Please design the support for the safety scanner at the front of a driverless carrier. The scanner weighs 0.22 kg, has a 60 mm square base with four M4 threads on a 40 mm square, and must stand with that base at z 190, centred on x 349, y 0 (x forward from the vehicle's middle, z from the floor). Its beam must stay level: 2 m out, a few millimetres of droop are acceptable.

The only structure nearby is a sheet tray, top face at z 122, with M4 threads at x 284, y ±18. Ahead, the inside of the front panel is at x 383. Leads leave the scanner toward the rear. The vehicle rolls over floor joints all day. We build 1,500 a year.

The scanner stands 68 mm higher than the tray and ahead of its screws, so a Z does it: a foot, an upright at x 308 and a shelf forward to x 377, 6 short of the panel. Laser cutting and two bends make that from one blank with no tool of its own. Galvanised sheet needs no paint.

Stiffness matters, not strength. The scanner's 2.2 N acts 41 mm ahead of the upright. With 3 mm sheet, 58 wide, the upright's top tilts by about 0.013 degrees, which is half a millimetre at 2 m; a jolt of several g stays within the few millimetres allowed.

The bends have an inside radius of 3. Two 4.5 mm holes in the foot and four in the shelf take M4 screws, the shelf's from below. The upright stands 9.5 mm behind the scanner's base, so the leads drop over it toward the rear.

The model, in CadQuery:

```python
"""Laser bracket."""

import cadquery as cq

laser_x = 349
laser_z = 190
sheet_t = 2
tray_z = 120
bracket_t, bracket_screws, laser_screw = 3, [(284, 18), (284, -18)], 20
clear = {3: 3.4, 4: 4.5, 5: 5.5, 6: 6.6, 8: 9}

tray_top = tray_z + sheet_t
back, front = 274, laser_x + 28
web_back, web_front = 308 - bracket_t / 2, 308 + bracket_t / 2
inside, outside = bracket_t, 2 * bracket_t  # bend radii

part = (
    cq.Workplane("XZ")
    .moveTo(back, tray_top)
    .lineTo(web_front - outside, tray_top)
    .tangentArcPoint((outside, outside))
    .lineTo(web_front, laser_z - bracket_t - inside)
    .tangentArcPoint((inside, inside))
    .lineTo(front, laser_z - bracket_t)
    .lineTo(front, laser_z)
    .lineTo(web_back + outside, laser_z)
    .tangentArcPoint((-outside, -outside))
    .lineTo(web_back, tray_top + bracket_t + inside)
    .tangentArcPoint((-inside, -inside))
    .lineTo(back, tray_top + bracket_t)
    .close()
    .extrude(29, both=True)
)

part = (
    part.copyWorkplane(cq.Workplane("XY", origin=(0, 0, tray_top + bracket_t)))
    .pushPoints(bracket_screws)
    .hole(clear[4], bracket_t)
    .copyWorkplane(cq.Workplane("XY", origin=(laser_x, 0, laser_z)))
    .rarray(2 * laser_screw, 2 * laser_screw, 2, 2)
    .hole(clear[4], bracket_t)
)

result = part
```
